Job: seal and push titrant in the glass cylinder of a 10 mL burette.

- Cylinder: polished bore of 16 mm H7, stroke 50 mm. At the top it narrows from 16 to 6 mm over 5.5 mm, and as little liquid as possible should stay there.
- Support: a stainless core 14 mm across and 10 mm long fits inside from below. Its M5 stud stands 6 mm above its top face. It carries two O-rings, 15 mm outside when free and 2 mm thick, in grooves 11 mm across at the floor, centred 2.9 and 7.1 mm above its foot.
- Pressure: up to 2 bar above the piston, and suction when filling.
- Liquid: methanol with iodine and sulphur dioxide. The O-rings must not be wetted by it.
- It has to stay tight from 5 to 40 °C and as it wears.

We need 1,000 a year.

PTFE resists the reagent and slides on dry glass, but it creeps and shrinks in the cold. A solid PTFE plug would soon leak, so I let the core's O-rings do the pressing.

The lower 10 mm is a skirt with a 14.2 mm bore and a wall of only 0.75 mm, thin enough to follow the rings. They are squeezed 0.4 mm a side, 20% of their cord. Over each ring stands a lip 0.8 mm wide and 16.08 mm across, so the piston touches the glass on two narrow bands. The rest is 15.7 mm and runs clear.

The skirt's mouth opens to 15.2 mm to lead the rings in, tapering over 1.5 mm of height. They are 15 mm across when free, so the edge of a 14.7 mm mouth would catch them by 0.15 mm a side and could nick them. The wider mouth leaves a wall of 0.25 mm at the foot. A blind M5 thread takes the stud, so no passage leads from the liquid to the rings through the crown.

The crown is a cone with the cylinder's own slope, 15.7 to 5.7 mm over 5.5 mm, so it can run up into the shoulder instead of stopping below it. I turn it from bar, with the lips to js11, ±0.055 mm. PTFE can't be held to js7, ±0.009 mm, as 5 °C alone moves it by more. At their smallest, 16.025 mm, the lips are still larger than the widest bore, 16.018 mm, but only at 20 °C. By 5 °C they shrink 0.03 mm or more and would come off the glass, so there the rings must spread them by 0.01 to 0.02 mm a side, a small part of their 0.4 mm squeeze.

CAD program (CadQuery, mm):

```python
"""Piston. A thin skirt with two lips, which the core's O-rings press on the glass; the crown fills the cylinder's shoulder."""

import cadquery as cq

BORE = 16


def spun(skin):
    """A round body from the (r, z) corners of its skin, bottom to top."""
    corners = [(0, skin[0][1]), *skin, (0, skin[-1][1])]
    return cq.Workplane("XZ").polyline(corners).close().revolve(360, (0, 0, 0), (0, 1, 0))


def tapped(d, core, thread, deep, z):
    """A blind tapped or reamed hole from Z = z upward, with a flat floor."""
    mouth = cq.Workplane("XY", origin=(0, 0, z))
    return mouth.circle(core / 2).extrude(deep).union(mouth.circle(d / 2).extrude(thread))


SKIRT_D, SKIRT_H, LIP_ZS, CROWN_H, PISTON_H = 14.2, 10, (2.9, 7.1), 16.5, 22
PISTON_R, PISTON_LIP, PISTON_TAP, PISTON_DRILL = 7.85, BORE / 2 + 0.04, 7.3, 8.6
PISTON = [(PISTON_R, 0), *[c for z in LIP_ZS for c in ((PISTON_R, z - 1.1), (PISTON_LIP, z - 0.4), (PISTON_LIP, z + 0.4), (PISTON_R, z + 1.1))], (PISTON_R, CROWN_H), (2.85, PISTON_H)]
SKIRT_BORE = [(SKIRT_D / 2 + 0.5, 0), (SKIRT_D / 2, 1.5), (SKIRT_D / 2, SKIRT_H)]  # the mouth clears the free O-rings, 15 across

piston = (
    spun(PISTON)
    .cut(spun(SKIRT_BORE))
    .cut(tapped(5, 4.2, PISTON_TAP, PISTON_DRILL, SKIRT_H))
)

result = piston
```
